To tension a robot's rubber track, its front wheel sits on a slide that moves along the outside of the hull. Design the part on the wall that guides the slide. Datum: the wheel's axis in its normal position, x forward, and the wall's outer face.

- Slide: x -50 to 60, 72 mm high, with edge tongues 9.4 mm thick that need 0.3 mm of play on every side. It moves 35 mm back and 5 mm forward, and must stop there.
- A spring stack 22.5 mm across lies on the slide's centreline and leaves towards the rear.
- A 6 mm cover plate goes over the tongues, held by M6 × 14 screws. The track's pull, 1,950 N acting 56.5 mm outboard of the spring, tries to tip the slide out against it.
- The stainless 304 wall ends 87 mm ahead, 63 mm above and 68 mm below the axis. It must not be pierced.
- Slurry; 600 a year.

One flat frame can guide the slide and stop it at both ends, so I laser-cut it from 10 mm stainless 304 and weld it to the wall. The thickness is the 9.4 mm tongue plus 0.3 mm of play on each face.

The window is 72.6 mm high and runs from x -85 to 65. That is exactly the slide's length plus its travel, so the frame's ends are the stops. A 26 mm gate at the rear lets the 22.5 mm springs through.

The tipping moment is 1,950 × 0.0565 = 110 N m. Over the slide's 110 mm it makes a couple of about 1 kN, which the cover's screws hold. I put six M6 threads in two rows, 45 mm above and below the centreline. Each screw gets 8 mm of thread.

The frame is 177 by 110 mm. That leaves at least 8 mm of wall round it for the seam.

CAD program (CadQuery, mm):

```python
"""Slide rail."""

import cadquery as cq

SLIDE_FROM = -50
SLIDE_TO = 60
SLIDE_W = 72
SLIDE_PLAY = 0.3
SLIDE_L, SLIDE_X = SLIDE_TO - SLIDE_FROM, (SLIDE_FROM + SLIDE_TO) / 2
RAIL_T = 10
RAIL_W = 110
RAIL_FROM = -99
RAIL_TO = 78
RAIL_GATE = 26
SLACKEN, TIGHTEN = 35, 5  # 35 back gives 70 of slack; lifting the track's 15 mm high guide horns over the front wheel takes 47
KEEPER_SCREWS = [(x, y) for x in (-70, -10, 50) for y in (45, -45)]


def guide_outline(window, end_play):
    """A frame round the tension slide, with a gate at the rear for the spring."""
    return (
        cq.Sketch()
        .push([((RAIL_FROM + RAIL_TO) / 2, 0)])
        .rect(RAIL_TO - RAIL_FROM, RAIL_W)
        .reset()
        .vertices()
        .fillet(8)
        .reset()
        .push([(SLIDE_X + (TIGHTEN - SLACKEN) / 2, 0)])
        .rect(SLIDE_L + SLACKEN + TIGHTEN + 2 * end_play, window, mode="s")
        .reset()
        .push([(RAIL_FROM, 0)])
        .rect(SLIDE_L, RAIL_GATE, mode="s")
        .reset()
    )


result = (
    cq.Workplane("XY")
    .placeSketch(guide_outline(SLIDE_W + 2 * SLIDE_PLAY, 0))
    .extrude(RAIL_T)
    .faces(">Z")
    .workplane(origin=(0, 0, 0))
    .pushPoints(KEEPER_SCREWS)
    .hole(6)  # M6
)
```
